One side of a drone's camera turns in this drum, which fills the 9 mm between a yoke and the camera's side. Measured from the yoke's face, two M2 screws, one 9 mm above the other, enter by 2.5 mm and a 3.8 mm pin by 0.6 mm; a 6 × 13 × 5 mm ball bearing carries the camera's hollow pivot, whose 17 mm flange begins at 8.5 mm, and the camera's two leads, 1.2 and 0.8 mm thick, come out of the pivot's end and must leave toward the rear. A lug on the camera, 2 mm thick on a 10 mm radius, with 12 degrees between the centres of its round ends, points forward when level and reaches down to 5.7 mm from the yoke; it must be stopped at 40 degrees up and 110 down against 0.018 N·m. Landings add about 3 N, and 2,000 are made a year.

The bearing seat must be round and square to the yoke, so I turn the drum from 6061-T6 and mill the rest.

It is 22 mm across and 8 mm high, which leaves 0.5 mm to the pivot's flange. The bearing seat takes the upper 5 mm. Below it are 3 mm, of which a 0.4 mm relief leaves 2.6 mm for the two tapped holes. The screws end 0.5 mm short of the bearing. A 4 mm bore takes the pin.

The leads leave through a slot 3 mm wide, milled from the centre to the rear. It is 3.3 mm deep and so opens into the bearing's seat.

The stops are the ends of a curved track, 2.8 mm deep, in the camera side. It runs out through the rim, and 2.3 mm of wall remains between it and the bearing. The lug enters by 2.3 mm, clear of the floor by 0.5 mm. It meets the track's round end aslant, on a line that passes 8.1 mm from the axis, so the motor presses it on the stop with 0.018/0.0081 = 2.2 N.

CAD program (build123d, mm):

```python
"""Pivot housing. The right drum; z = 0 lies against the yoke, +y points to the rear and +x down."""

import math
from build123d import *

CHAMFER = 0.3
RING_PRESS = 0.01  # the bearings' outer rings sit in N7 seats
TILT_STOPS = (-40, 110)
DRUM_D = 22
DRUM_LONG = 9
STATOR_SCREWS = 9
DRUM_BORE = 4
BEARING_686 = (6, 13, 5, 8.2)
PIVOT_GAP = 0.5
PIVOT_SLOT = 3
TRUNNION_FLANGE = (17, 0.5)
LUG_R = 10
LUG_WIDE = 2
LUG_ARC = 12
TRACK_R, TRACK_WIDE, TRACK_DEEP = 10.3, 3, 2.8
UP = (Align.CENTER, Align.CENTER, Align.MIN)


def turned(profile):
    """A solid of revolution about z from its half section (r, z)."""
    with BuildPart(mode=Mode.PRIVATE) as body:
        with BuildSketch(Plane.XZ):
            Polygon(*profile, align=None)
        revolve(axis=Axis.Z)
    return body.part


PIVOT_TOP = DRUM_LONG - TRUNNION_FLANGE[1] - PIVOT_GAP
PIVOT_SEAT = PIVOT_TOP - BEARING_686[2]
PIVOT_SLOT_DEEP = PIVOT_SEAT + 0.3
PIVOT_OUTSIDE = [(DRUM_D / 2 - CHAMFER, 0), (DRUM_D / 2, CHAMFER), (DRUM_D / 2, PIVOT_TOP - 0.6), (DRUM_D / 2 - 0.6, PIVOT_TOP)]
PIVOT_R, RELIEF_R = (BEARING_686[1] - RING_PRESS) / 2, BEARING_686[1] / 2 - 0.7
PIVOT_INSIDE = [(PIVOT_R + CHAMFER, PIVOT_TOP), (PIVOT_R, PIVOT_TOP - CHAMFER), (PIVOT_R, PIVOT_SEAT), (RELIEF_R, PIVOT_SEAT),
                (RELIEF_R, PIVOT_SEAT - 0.4), (DRUM_BORE / 2, PIVOT_SEAT - 0.4), (DRUM_BORE / 2, 0)]
LUG_REACH = LUG_ARC / 2 - math.degrees(math.acos((LUG_R ** 2 + TRACK_R ** 2 - (TRACK_WIDE - LUG_WIDE) ** 2 / 4) / (2 * LUG_R * TRACK_R)))
TRACK_ENDS = (TILT_STOPS[0] - LUG_REACH - 90, TILT_STOPS[1] + LUG_REACH - 90)  # about the housing's axis

with BuildPart() as housing:
    add(turned([*PIVOT_OUTSIDE, *PIVOT_INSIDE]))
    with GridLocations(STATOR_SCREWS, 1, 2, 1):
        Cylinder(2 / 2, PIVOT_SEAT, align=UP, mode=Mode.SUBTRACT)
    with BuildSketch():  # way for the camera's leads
        with Locations((0, DRUM_D / 2)):
            SlotCenterToCenter(DRUM_D, PIVOT_SLOT, rotation=90)
    extrude(amount=PIVOT_SLOT_DEEP, mode=Mode.SUBTRACT)
    with BuildSketch(Plane.XY.offset(PIVOT_TOP)):  # the track of the camera's lug
        with BuildLine(mode=Mode.PRIVATE):
            track = CenterArc((0, 0), TRACK_R, TRACK_ENDS[0], TRACK_ENDS[1] - TRACK_ENDS[0])
        SlotArc(track, TRACK_WIDE)
    extrude(amount=-TRACK_DEEP, mode=Mode.SUBTRACT)

result = housing.part
```
